The driven wheels of a small tow vehicle need a rim that carries a moulded polyurethane tyre, 125 in diameter and 40 wide. The tyre is moulded straight onto your part and must neither creep round it nor slide off sideways.

Measure from the middle plane of the tread. The hub has a 52 mm spigot, and its seat face, 74 across, lies 6 mm inboard of that plane. Five M6 threads on a 64 circle open outward, and the wheel has to come off from outside with a hex key.

Each wheel carries about 295 N, and 400 N over a bump. The motor's peak torque is 19 N m, in both directions. Floors are dusty and damp-mopped. We build 300 wheels a year.

Bonding alone would leave the tyre to one surface treatment, so I add a positive key. The seat is 110 in diameter, with a rib 115 across and 16 wide in the middle that holds the tyre sideways. Fifteen notches, 2 deep, cut across the rib hold it against turning. At peak torque they share 19 N m / 57.5 mm = 330 N, or 22 N each.

The tread wall is 6 thick. An 8 mm web starts 6 inboard of the middle, on the hub's seat, so the load passes nearly straight down into it. The bore fits the spigot, which centres the wheel, and the five 6.6 mm holes only clamp. The 98 mm opening leaves room for the screw heads and a key.

Turning from an S235 billet needs no pattern at 300 a year; the notches are milled. The rim is blackened except for the tyre's seat, which is blasted and primed.

The part in FreeCAD (millimetres):

```python
"""Drive rim. z from the middle of the tread."""

import math
import FreeCAD as App
import Part
from FreeCAD import Vector

WHEEL_WIDE = 40
TRACK = 280
RIM_D = 110
RIB_D, RIB_WIDE, RIB_NOTCHES, NOTCH_D, NOTCH_DEEP = 115, 16, 15, 10, 2  # the notched rib keys the tyre both ways
HUB_D = 52
WHEEL_PCD = 64
WHEEL_SCREWS = 5
WEB_X, WEB = 134, 8
CLEAR = {3: 3.4, 4: 4.5, 5: 5.5, 6: 6.6, 8: 9, 10: 11}


def polar(radius, degrees):
    return radius * math.cos(math.radians(degrees)), radius * math.sin(math.radians(degrees))


def circle_of(pcd, count, start=0):
    return [polar(pcd / 2, start + k * 360 / count) for k in range(count)]


def half_section(*corners):
    """Half section of a round piece: corners (diameter, z), or (diameter, z, chamfer)."""
    spots = [Vector(c[0] / 2, 0, c[1]) for c in corners]
    points = []
    for k, (corner, spot) in enumerate(zip(corners, spots)):
        neighbours = (spots[k - 1], spots[(k + 1) % len(spots)])
        points += [spot + (n - spot).normalize() * corner[2] for n in neighbours] if len(corner) > 2 else [spot]
    return Part.Face(Part.makePolygon(points + points[:1]))


def holes(z, points, d, depth):
    return [Part.makeCylinder(d / 2, depth, Vector(x, y, z)) for x, y in points]


NOTCHES = circle_of(RIB_D + NOTCH_D - 2 * NOTCH_DEEP, RIB_NOTCHES)


def rim_rib():
    base = Vector(0, 0, -RIB_WIDE / 2)
    rib = Part.makeCylinder(RIB_D / 2, RIB_WIDE, base)
    rib = rib.cut(Part.makeCylinder(RIM_D / 2 - 1, RIB_WIDE, base))
    return rib.cut(holes(-RIB_WIDE / 2, NOTCHES, NOTCH_D, RIB_WIDE))


edge, web, inner = WHEEL_WIDE / 2, WEB_X - TRACK / 2, RIM_D - 12
section = half_section((HUB_D, web, 0.5), (inner, web), (inner, -edge, 1), (RIM_D, -edge), (RIM_D, edge), (inner, edge, 1), (inner, web + WEB), (HUB_D, web + WEB, 0.5))
rim = section.revolve(Vector(0, 0, 0), Vector(0, 0, 1), 360)
rim = rim.fuse(rim_rib()).removeSplitter()
rim = rim.cut(holes(web, circle_of(WHEEL_PCD, WHEEL_SCREWS), CLEAR[6], WEB))

result = rim
Part.show(result)
```
